Inside a cabinet door, two upright hat sections are spot welded to the 1.2 mm skin. This part links them near the top and again near the bottom, so that they form a closed frame.

- The uprights stand at 400 mm centres. Each has a crown 26 mm wide and 14 mm high, and a foot 13 mm wide and 1.2 mm thick along either side.
- Join the uprights' sides, which are 374 mm apart, and the door's skin.
- The uprights' feet are already welded down and stay whole.
- Both links lie equally far from the door's middle: beyond 554 mm, to clear the lamps' nuts near the top, and within 631 mm, to clear a stay's bracket near the bottom.
- Load: the door's gasket pushes with 0.05 N/mm, 19 N over this length.
- No fastener may show outside. Indoor use.
- 1,000 are needed a year, two for each door.

To close the frame, this piece must reach the uprights' sides although their feet lie in the way. Its ends are therefore coped: over the last 13.2 mm the feet and the lowest 2.4 mm of the sides are cut away. The rest passes over the 1.2 mm feet and meets the uprights' sides, where it is welded.

The section is a top hat of 1.2 mm DC01, 14 mm high with a 26 mm crown, so its crown runs level into the uprights'. Its own 13 mm feet are spot welded to the skin, which closes the hat into a box that resists twisting. At 52 mm overall it fits the 77 mm that lamps and stay leave.

Bending is no concern: 5 × 0.05 × 374⁴ / (384 × 210,000 × 3,000) = 0.02 mm.

The copes are cut by laser in the flat blank, at no extra step. Feet and then crown are folded, and the part is powder coated with the door.

CAD program (OpenSCAD, mm):

```openscad
// Cross stiffener. Closes the door's frame: its ends are coped over the uprights' feet and welded to their sides

$fn = 96;

CORNER_GAP = 0.2;  // between flanges that meet at a corner
STIFFENER_XS = [-175, 225];
STIFFENER_HAT = [26, 14, 13];  // crown, height, foot
SHELL = 1.2;
eps = 0.01;

crown = STIFFENER_HAT[0];
foot = STIFFENER_HAT[2];
half = (STIFFENER_XS[1] - STIFFENER_XS[0] - crown) / 2;

function arc(centre, r, from, to, steps = $fn / 4) =
    [for (i = [0 : steps]) let (a = from + (to - from) * i / steps) centre + r * [cos(a), sin(a)]];

function reversed(points) = [for (i = [len(points) - 1 : -1 : 0]) points[i]];

function mirrored(points) = [for (p = points) [-p[0], p[1]]];

// Right half of one face of the hat's sheet, from crown to foot, at a distance side from the middle line
function hat_face(crown, height, foot, t, side) = concat(
    arc([crown / 2 - 2 * t, height - 2 * t], 1.5 * t + side, 90, 0),
    arc([crown / 2 + t, 2 * t], 1.5 * t - side, 180, 270),
    [[crown / 2 + foot, t / 2 + side]]
);

// Top-hat section that stands on its feet, each bend with an inside radius of t
module hat(crown, height, foot, t) {
    upper = hat_face(crown, height, foot, t, t / 2);
    under = hat_face(crown, height, foot, t, -t / 2);
    polygon(concat(upper, reversed(under), mirrored(under), reversed(mirrored(upper))));
}

module stiffener() {
    cope = foot + CORNER_GAP;
    width = crown + 2 * foot;

    difference() {
        rotate([90, 0, 90])
            linear_extrude(height = 2 * half, center = true)
                hat(crown, STIFFENER_HAT[1], foot, SHELL);

        for (s = [0, 1])
            mirror([s, 0, 0])
                translate([half - cope, -width / 2 - eps, -eps])
                    cube([cope + eps, width + 2 * eps, 2 * SHELL + eps]);
    }
}

stiffener();
```
